Fingers can enter the slot that runs round the robot for its laser scanner. Keep them off the right drive wheel, which turns just below.

Datum is the floor under the drive axle's middle: x forward, y left, z up, in mm.

- Wheel: 200 diameter, y −185 to −225, its end screw reaching y −227. It rises up to 9 from its level position, where its top is at z 200.
- Chassis walls: outer faces at x ±116, ending at y −179, each with M4 threads at y −165, z 91.5 and 199.5.
- Laser plane at z 224. The slot's floor on either side is at z 215, and the guard must not stand higher.
- The bumper's inner ledge slides past at y −236.

A finger may press with 30 N. It has to come off quickly when a tyre is changed. One on each robot, 300 a year.

A bent sheet round three sides of the wheel, with a lid over its top, closes it off but for 4 mm at each end of the lid, too narrow for a finger, and comes away with four screws. It is 1.52 mm 5052, laser cut, bent and anodised.

The long side's inner face is at y −231, 6 mm from the tyre and 4 mm from the end screw. Its outer face clears the bumper's ledge by 3.5 mm. Pressed with 30 N in the middle of its 232 mm span, the side gives about 2.7 mm, so it stays off the screw.

The lid folds in at z 215, level with the slot's floor, and reaches to y −184, just past the tyre. Its underside is about 4.5 mm above the wheel at its highest. It is 224 mm long, 112 to each side of the middle. That leaves 4 mm at each corner, and the lid ends 2.5 mm before the upright bends. A 200 mm lid is too short: it stops 16 mm short of each corner, and a finger fits through either gap and meets the tyre about 50 mm further in.

The two end flanges lap the walls by 24 mm, with 4.5 mm holes. The lower edge is at z 70.

CAD program (build123d, mm):

```python
"""Wheel guard."""

from build123d import *

GAUGE_16 = 1.52
PLATE = 7.94
CLEAR = {3: 3.4, 4: 4.5, 5: 5.5, 6: 6.6, 8: 9.0}
WALL = 3
SKIRT_TOP = 212
FLOOR_Z = 40
FLOOR_TOP = FLOOR_Z + PLATE
DECK_Z = 243
WALL_X = 116
WALL_MID = (FLOOR_TOP + DECK_Z) / 2
GUARD_Y, GUARD_Z, GUARD_SCREW_Y, GUARD_SCREW_DZ = -231, 70, -165, 54
GUARD_TOP, GUARD_LID = SKIRT_TOP + WALL, (112, 184)  # this guard folds in level with the lidar slot's floor: half length, 4 short of each corner to keep fingers out, and inner edge
X = Vector(1, 0, 0)
Z = Vector(0, 0, 1)
CUT = Mode.SUBTRACT


def facing(at, way, across=None):
    """A place at a point, its z along way; on an upright or leaning face its y points up."""
    way = Vector(way).normalized()
    if across is None:
        across = X if abs(way.Z) > 0.999 else Z.cross(way)
    return Plane(at, across, way).location


def pierce(places, d, reach=10):
    """Through holes along each place's z."""
    with Locations(*places):
        Cylinder(d / 2, 2 * reach, mode=CUT)


def round_corners(sketch, corners):
    for point, radius in corners:
        fillet(sketch.vertices().sort_by_distance((point.X, point.Y, 0))[0], radius)


def folded(plane, points, t, radii=None):
    """The section of a folded strip. One face runs through the points, the metal lies to its left; radii are inside radii."""
    points = [Vector(p) for p in points]
    lefts = [Z.cross(b - a).normalized() for a, b in zip(points, points[1:])]
    mitres = [lefts[0], *((a + b) / (1 + a.dot(b)) for a, b in zip(lefts, lefts[1:])), lefts[-1]]
    others = [p + m * t for p, m in zip(points, mitres)]
    with BuildSketch(plane) as section:
        Polygon(*points, *others[::-1], align=None)
        for k, r in enumerate(radii or [t] * (len(points) - 2), 1):
            inner, outer = (others[k], points[k]) if lefts[k - 1].cross(lefts[k]).Z > 0 else (points[k], others[k])
            round_corners(section, [(inner, r), (outer, r + t)])
    return section.sketch


GUARD_SCREWS_AT = {way: [facing((way * WALL_X, GUARD_SCREW_Y, WALL_MID + s * GUARD_SCREW_DZ), X * way) for s in (1, -1)] for way in (1, -1)}


def guard_lid(y, t):
    """The flange that folds in over a drive wheel from the face at y, and shuts it off from the lidar slot."""
    side = 1 if y > 0 else -1
    return folded(Plane.YZ, [(y, GUARD_TOP - 4 * t), (y, GUARD_TOP), (side * GUARD_LID[1], GUARD_TOP)][::side], t)


side = [(WALL_X, GUARD_SCREW_Y + 10), (WALL_X, GUARD_Y)]
with BuildPart() as guard:
    extrude(folded(Plane.XY.offset(GUARD_Z), side + [(-x, y) for x, y in side[::-1]], GAUGE_16), amount=GUARD_TOP - 2 * GAUGE_16 - GUARD_Z)
    extrude(guard_lid(GUARD_Y - GAUGE_16, GAUGE_16), amount=GUARD_LID[0], both=True)
    pierce(GUARD_SCREWS_AT[1] + GUARD_SCREWS_AT[-1], CLEAR[4])

result = guard.part
```
